Behind an upright machine plate, a bar moves up and down through a slot 26 mm wide and 536 mm long, and fingers must be kept away from it. Heights are from the slot's lower end. The bar sweeps from 38 to 498 mm and sticks out 44 mm; a 26 mm round joint under it runs 32 mm from the plate. A fixed block, 64 mm wide and 59 mm deep, fills the space from -53 to -28 mm. Four M5 standoffs, 60 mm high, stand 22 mm either side of the slot's centre, at 3 and 483 mm. ISO 13854 asks 25 mm for a finger. The shop makes five a year.

Nothing here needs watching, so the cover is a trough of 1.5 mm DC01 sheet, laser-cut, folded and powder coated. Its upper corners are welded shut.

It has only three flanges. The lower end stays open because the fixed block closes it: the trough is 65 mm wide inside and slips over the 64 mm block with 0.5 mm each side. Its lower edge reaches just past the block.

At 600 mm long it covers the whole slot and leaves about 43 mm between the raised bar and the top flange, more than the 25 mm asked for a finger. The face rests on the standoffs, 60 mm from the plate, so the bar passes 16 mm inside it. The flanges end 1.5 mm short of the plate and can't rock on it. Four 7 mm holes take M5 screws with room for error.

CAD program (OpenSCAD, mm):

```openscad
// Drive cover. The origin is on the outside of its face, on the slot's centre line and 243 mm above the slot's lower end; y points up and z toward the plate.

$fn = 96;

SHEET = 1.5;
BEND_R = 1.5;
PANEL_HOLE = 7;
COVER_W = 68;
COVER_H = 600;
COVER_RISE = 60;
COVER_SCREWS = [44, 480];
CORNER_GAP = 0.2;  // the corners are TIG welded shut and dressed before coating; the beads aren't drawn

RIGHT = 0;  // directions of the flanges, as angles about z
BACK = 90;
LEFT = 180;
FLANGES = [RIGHT, BACK, LEFT];  // the fixed block shuts its lower end

bend = BEND_R + SHEET;
lap = 5;  // overlap of a bend's section with the floor
eps = 0.01;

// Sections have their origin at the centre of the bend, x outward and y up.
module upright() {
    translate([BEND_R, 0])
        square([SHEET, COVER_RISE - bend]);
}

module bend_section() {
    intersection() {
        difference() {
            circle(bend);
            circle(BEND_R);
        }
        translate([0, -bend])
            square(bend);
    }
    translate([-lap, -bend])
        square([lap, SHEET]);
}

module flange(across, along) {
    translate([across / 2 - bend, 0, bend])
        rotate([90, 0, 0]) {
            linear_extrude(along - 2 * bend, center = true) {
                bend_section();
                upright();
            }
            linear_extrude(along - 2 * (SHEET + CORNER_GAP), center = true)
                upright();
        }
}

difference() {
    union() {
        translate([-(COVER_W / 2 - bend), -(COVER_H / 2 - bend), 0])
            cube([COVER_W - 2 * bend, COVER_H - 2 * bend, SHEET]);
        for (out = FLANGES)
            rotate([0, 0, out])
                if (out == BACK)
                    flange(COVER_H, COVER_W);
                else
                    flange(COVER_W, COVER_H);
    }
    for (i = [-1, 1], j = [-1, 1])
        translate([i * COVER_SCREWS[0] / 2, j * COVER_SCREWS[1] / 2, -eps])
            cylinder(d = PANEL_HOLE, h = SHEET + 2 * eps);
}
```
